- Rear half of a tilting camera's case; it carries the electronics and the pivot.
- Datum: middle of the tilt axis; x along it, z toward the lens.
- Front half: meets this part at z = 4, with an outline of 30 x 31 mm and 7 mm corner cuts. Its 1.7 mm screws enter at (11, 5.5) and (-11, -5.5) and go 4.4 mm deep.
- Camera board: 16 x 22 x 1.2 mm, front face at z = 2.8, with 1.9 mm holes at (±5, ±8.9). It gives off up to 1.5 W. Its lead leaves at the rear, with a 4.2 x 2.4 mm plug.
- A fork's cheeks stand at x = ±16.1, with an O-ring 6.5 x 1.5 mm on each side.
- Each knob drives the case by a 3.4 mm square, from x = 15.9 to 13.9, and a 1.7 mm screw that ends at x = 9.4.
- The fork's crown is 19.6 mm from the axis. 60,000 a year.

The pivot shapes the sides. A round seat 6.6 mm across stands 0.9 mm proud on each, and the O-ring stays on it while the camera is slid into its fork. In each seat a 3.5 mm square socket takes the knob's torque, so the screw behind it can't be turned loose by tilting. Blocks inside the wall give that screw about 4 mm of thread.

The board rests at z = 1.6. Two diagonal corners have pins that locate it and 1 mm ribs that bear it, and the other two have posts that take screws.

The back ends at z = -11 with bevelled edges, which leaves almost 3 mm under the fork's crown at every tilt. A 4.8 x 3 mm opening lets the plug through, and four slots beside it let warm air out.

It is moulded in ABS with a 1.2 mm wall, parted at the rim. The cup's inside corners have 0.6 mm radii; the roots of its posts, ribs and blocks are drawn sharp, and ABS under load cracks from such notches. They must get 0.3 mm radii, a quarter of the wall. Two side cores form the seats and sockets.

The model, in CadQuery:

```python
"""Camera back."""

import math
import cadquery as cq

WALL = 1.2
CORNER_R = WALL / 2  # the cup's inside corners
SMALL_PILOT = 1.35
SMALL_BOSS = 3.8
PILOT_DEPTH = 5.6
PLUG = (4.2, 2.4, 8)
CASE_W = 30
CASE_H = 31
CASE_CORNER = 7
CASE_SPLIT = 4
CASE_BACK = -11
MODULE_BOARD, MODULE_Z, MODULE_HOLE = (16, 22, 1.2), 2.8, 1.9
MODULE_SCREWS, MODULE_PINS = [(-5, 8.9), (5, -8.9)], [(5, 8.9), (-5, -8.9)]  # two screws hold it
RING_BORE = 6.5
RING_SEAT_D = RING_BORE + 0.1
RING_SEAT_H = 0.9
PIVOT_X = CASE_W / 2 + RING_SEAT_H
TENON = 3.4
TENON_L = 2
CASE_SCREWS = [(CASE_W / 2 - 4, 5.5), (4 - CASE_W / 2, -5.5)]


def tan(angle):
    return math.tan(math.radians(angle))


def group(solids):
    """Several solids on one workplane."""
    return cq.Workplane("XY").newObject(solids)


def pegs(points, d, z0, z1, draft=0):
    """Round posts or pins: d across at z0, narrowing by their draft toward z1."""
    height = abs(z1 - z0)
    way = cq.Vector(0, 0, math.copysign(1, z1 - z0))
    if draft:
        return [cq.Solid.makeCone(d / 2, d / 2 - height * tan(draft), height, cq.Vector(x, y, z0), way) for x, y in points]
    return [cq.Solid.makeCylinder(d / 2, height, cq.Vector(x, y, z0), way) for x, y in points]


def block(x, y, length, width, z0, z1, draft=0):
    """A rib, pad or pocket: length by width at z0, narrowing by its draft toward z1."""
    less = 2 * abs(z1 - z0) * tan(draft)
    return (
        cq.Workplane("XY", origin=(x, y, z0))
        .rect(length, width)
        .workplane(offset=z1 - z0)
        .rect(length - less, width - less)
        .loft(ruled=True)
        .val()
    )


def rounded(cup, radius, rim):
    """A cup or a pocket with all its edges rounded, but those of its rim, which lies at that height."""
    return cq.Workplane(obj=cup).edges().filter(lambda edge: abs(edge.Center().z - rim) > 0.01).fillet(radius)


def inset(points, by):
    """An anticlockwise polygon with every side moved inward."""
    up = cq.Vector(0, 0, 1)
    moved = []
    for a, b, c in zip(points[-1:] + points, points, points[1:] + points[:1]):
        n, m = (up.cross((cq.Vector(*q, 0) - cq.Vector(*p, 0)).normalized()) for p, q in ((a, b), (b, c)))
        corner = cq.Vector(*b, 0) + (n + m) * (by / (1 + n.dot(m)))
        moved.append((corner.x, corner.y))
    return moved


def case_outline(z, less, wall):
    w, h, c = CASE_W / 2 - less, CASE_H / 2 - less, CASE_CORNER - less / 3
    corners = [(w, c - h), (w, h - c), (w - c, h), (c - w, h), (-w, h - c), (-w, c - h), (c - w, -h), (w - c, -h)]
    return cq.Wire.makePolygon([cq.Vector(x, y, z) for x, y in inset(corners, wall)], close=True)


def case_body(end, wall):
    """From the split toward that end: a faceted cup."""
    way = math.copysign(1, end - CASE_SPLIT)
    knee = end - way * (4.5 + wall / 3)
    return cq.Solid.makeLoft(
        [
            case_outline(CASE_SPLIT, 0, wall),
            case_outline(knee, abs(knee - CASE_SPLIT) * tan(0.6), wall),
            case_outline(end - way * wall, 3.4 - wall * 0.45, wall),
        ],
        True,
    )


def pivot_pins():
    """What the two side cores leave in the camera's back: a square socket and a pilot hole."""
    socket = cq.Workplane("YZ").workplane(offset=PIVOT_X - TENON_L - 0.2).rect(TENON + 0.1, TENON + 0.1).extrude(TENON_L + 1)
    pilot = cq.Workplane("YZ").workplane(offset=CASE_W / 2 - 7).circle(SMALL_PILOT / 2).extrude(7)
    pin = socket.union(pilot)
    return pin.union(pin.rotate((0, 0, 0), (0, 0, 1), 180))


def ring_seats():
    return [
        cq.Solid.makeCylinder(RING_SEAT_D / 2, RING_SEAT_H + WALL / 2, cq.Vector(s * PIVOT_X, 0, 0), cq.Vector(-s, 0, 0))
        for s in (1, -1)
    ]


seat = MODULE_Z - MODULE_BOARD[2]
case_supports = (
    pegs(CASE_SCREWS, SMALL_BOSS, CASE_SPLIT, CASE_BACK, -0.6)
    + [block(s * (CASE_W / 2 - 3.2), 0, 6.4, 3.4, 2, CASE_BACK, -0.6) for s in (1, -1)]
    + [block(s * (CASE_W / 2 - 1.3), s * 0.7, 2.6, 7.4, 3.2, CASE_BACK, -0.6) for s in (1, -1)]
)
module_seat = (
    [block(x, y + math.copysign(3.5, y), 1, 7, seat, CASE_BACK, -0.6) for x, y in MODULE_SCREWS + MODULE_PINS]  # the module's seat
    + pegs(MODULE_SCREWS, SMALL_BOSS, seat, CASE_BACK, -0.6)
    + pegs(MODULE_PINS, MODULE_HOLE - 0.1, MODULE_Z, CASE_BACK, -0.6)
    + pegs(MODULE_PINS, MODULE_HOLE - 0.1, MODULE_Z, MODULE_Z + 0.6, 30)
)
room = rounded(case_body(CASE_BACK, WALL), CORNER_R, CASE_SPLIT).cut(group(case_supports)).cut(group(module_seat))

back = cq.Workplane(obj=case_body(CASE_BACK, 0)).union(group(ring_seats())).cut(room).cut(pivot_pins())
for screws_at, top in ((CASE_SCREWS, CASE_SPLIT), (MODULE_SCREWS, seat)):
    back = back.cut(group(pegs(screws_at, SMALL_PILOT + 0.05, top, top - PILOT_DEPTH, 0.6)))
back = back.cut(
    group(
        [block(0, 0, PLUG[0] + 0.6, PLUG[1] + 0.6, CASE_BACK, CASE_BACK + WALL)]
        + [block(0, y, 10, 1.3, CASE_BACK, CASE_BACK + WALL) for y in (-5.8, -3.4, 3.4, 5.8)]
    )
)

result = back
```
